Two M3 button-head screws clamp a carbon propeller to its motor, and their small heads would dig into the laminate. Design the piece that goes between heads and hub.

Working from the centre of the hub's top face: the hub is flat and 32 mm across. The motor's shaft, 6 mm, stands 2 mm proud of it and must not be covered. The screws are 9 mm either side of the centre; their heads are 5.7 mm across. Each is tightened to about 1 kN. Torque of up to 1.4 N m goes through the clamped joint.

The piece spins at 5,000 rpm, so it must be balanced by its shape. It is used outdoors and is taken off whenever a propeller is changed. We need 1,200 a year plus spares.

Bare heads would press on about 16 mm² each, or 60 MPa on the laminate. A disc 26 mm across spreads the two screws' 2 kN over some 480 mm², about 4 MPa on average.

I cut it by laser from 2 mm 6061-T6 sheet, then tumble it so that no burr marks the hub, and anodise it. Being flat and symmetrical, it needs no machining and can go on either way up.

The 2 mm thickness brings it level with the shaft's tip. The centre hole is 6.3 mm, so it slips over the shaft without centring anything; the propeller does that itself. The two screw holes are 3.4 mm. The heads reach 11.85 mm from the centre and so stay within the disc's 13 mm radius. It weighs under 3 g.

CAD program (CadQuery, mm):

```python
"""Propeller washer."""

import cadquery as cq

M3_CLEAR = 3.4
PILOT_D = 6
PROP_SCREW_SPAN = 18
PROP_WASHER_D = 26
PROP_WASHER_T = 2

result = (
    cq.Workplane("XY")
    .circle(PROP_WASHER_D / 2)
    .circle((PILOT_D + 0.3) / 2)
    .extrude(PROP_WASHER_T)
    .faces(">Z")
    .workplane(origin=(0, 0, PROP_WASHER_T))
    .polarArray(PROP_SCREW_SPAN / 2, 0, 360, 2)
    .hole(M3_CLEAR)
)
```
